- Housing for a joystick and keypad beside the rider; one is used left and one right, preferably the same part.
- Datum: the foot of the pod's centre line on the seat's flat side sheet. Positions are (mm to the rear, mm up).
- Bolts to that sheet by M6 screws at (−25, 93), (25, 93) and (0, 32). Leads pass at (26, 60) through a 22 mm bush.
- Joystick on top: 39.5 mm body for a 40 mm hole, 45 mm deep, four M4 screws on a 44 mm square.
- Keypad in front: 80 × 28 mm cut-out.
- A round drum, 92 mm across, covers the outboard side, centred at (0, 68) and held by one M6 screw.
- A removable floor closes it, with screws front and rear.
- The torso lies below 0 and behind 80 mm.
- Load: 500 N on the outer edge. Rain. 400 a year.

A rider's weight on the outer edge rules out a thin plastic case, and rain rules out open corners. The box is folded from one blank of 2 mm S235, open below, with its four corners welded shut and dressed, then powder-coated. At 400 a year, laser and press brake need no special tools.

It measures 150 × 135 × 120 mm, which takes the 45 mm deep joystick above the keypad and stays clear of the torso behind. With the load 150 mm out, the upper two screws pull with 500 × 150 / 93 = 806 N together. They go into pressed-in M6 nuts, since 2 mm sheet is too thin to tap. The joystick has M4 ones.

Both side walls carry the same holes, so one box serves left and right. The spare holes on the outboard side all fall under the 92 mm drum. Front and rear walls have two 4.5 mm holes each for the floor's screws.

CAD program (CadQuery, mm):

```python
"""Pod box. One box serves both sides, so each side wall has all the holes. Its four corners are welded shut and dressed.
The origin is the middle of the top sheet's underside, with y to the rear and z up. The brief's datum lies at y = 0, z = -118,
on the wall toward the seat: x = -75 in the left pod, 75 in the right. The points on the side walls are given from the whole ride's
origin, where that datum is (-228, 930). The box is a tray upside down, so the tray's floor is the box's top."""

import cadquery as cq

POD_Z = 930
POD, POD_Y = (150, 135, 120), -228
POD_BOSS_AT = (POD_Y, 998)
CLINCH = {4: (5.4, 7.9, 2), 6: (8.7, 11, 4)}  # self-clinching nuts: hole, across, high
CLEAR = {3: 3.4, 4: 4.5, 6: 6.6, 8: 9, 10: 11, 12: 13.5}  # ISO 273 clearance holes
LEAD_BUSH = {"Pod": 22, "Shoulder": 16, "Arm": 16, "Leg": 38, "Tube": 22}  # holes in steel that leads pass
POD_SCREWS, POD_CABLE = [(POD_Y - 25, 1023), (POD_Y + 25, 1023), (POD_Y, 962)], (POD_Y + 26, 990)
STICK_BODY, STICK_SCREWS, STICK_Y, BUTTON_BODY, BUTTON_Z = 40, 44, -16, (80, 28), 55
POD_FLOOR_SCREWS = (50, 11)
SHEET_ROOM = 0.2
SIDES = (1, -1)  # left, right

POD_TOP = POD_Z + POD[2]
POD_THICK = 2
POD_BOTTOM = POD_THICK - POD[2]
UPWARD = (True, True, False)  # centred in x and y, standing on the workplane


def channel(length, width):
    """The top sheet with a wall bent down along each side, running along x."""
    bottom = cq.Workplane("XY", origin=(0, 0, POD_BOTTOM))
    outside = bottom.box(length, width, POD[2], centered=UPWARD).edges("|X and >Z").fillet(2 * POD_THICK)
    inside = (
        bottom.box(length, width - 2 * POD_THICK, POD[2] - POD_THICK, centered=UPWARD)
        .edges("|X and >Z")
        .fillet(POD_THICK)
    )
    return outside.cut(inside)


def on_wall(points):
    return [(y - POD_Y, z - POD_TOP + POD_THICK) for y, z in points]


# The front and rear flanges lap over the ends of the other two.
flat = POD[2] - 2 * POD_THICK
bottom = cq.Workplane("XY", origin=(0, 0, POD_BOTTOM))
front_rear = bottom.pushPoints([(0, side * (POD[1] - POD_THICK) / 2) for side in SIDES]).box(
    POD[0], POD_THICK, flat, centered=UPWARD
)
sides = bottom.pushPoints([(side * (POD[0] - POD_THICK) / 2, 0) for side in SIDES]).box(
    POD_THICK, POD[1] - 2 * (POD_THICK + SHEET_ROOM), flat, centered=UPWARD
)
box = (
    channel(POD[0] - 4 * POD_THICK, POD[1])
    .union(channel(POD[1] - 4 * POD_THICK, POD[0]).rotate((0, 0, 0), (0, 0, 1), 90))
    .union(front_rear)
    .union(sides)
)

# Holes through both side walls
wall_screws = (
    cq.Workplane("YZ")
    .pushPoints(on_wall([POD_BOSS_AT, *POD_SCREWS]))
    .circle(CLINCH[6][0] / 2)
    .extrude(POD[0], both=True)
)
wall_cable = cq.Workplane("YZ").pushPoints(on_wall([POD_CABLE])).circle(LEAD_BUSH["Pod"] / 2).extrude(POD[0], both=True)

# Holes through the front and rear
floor_screws = (
    cq.Workplane("XZ")
    .pushPoints([(side * POD_FLOOR_SCREWS[0], POD_BOTTOM + POD_FLOOR_SCREWS[1]) for side in SIDES])
    .circle(CLEAR[4] / 2)
    .extrude(POD[1], both=True)
)
button = (
    cq.Workplane("XZ")
    .center(0, POD_BOTTOM + BUTTON_Z)
    .rect(*BUTTON_BODY)
    .extrude(POD[1])
    .edges("|Y")
    .fillet(2)
)

# Holes in the top
top = cq.Workplane("XY", origin=(0, STICK_Y, 0))
stick = top.circle(STICK_BODY / 2).extrude(POD_THICK)
stick_screws = (
    top.rarray(STICK_SCREWS, STICK_SCREWS, 2, 2)
    .circle(CLINCH[4][0] / 2)
    .extrude(POD_THICK)
)

result = box.cut(wall_screws).cut(wall_cable).cut(floor_screws).cut(button).cut(stick).cut(stick_screws)
```
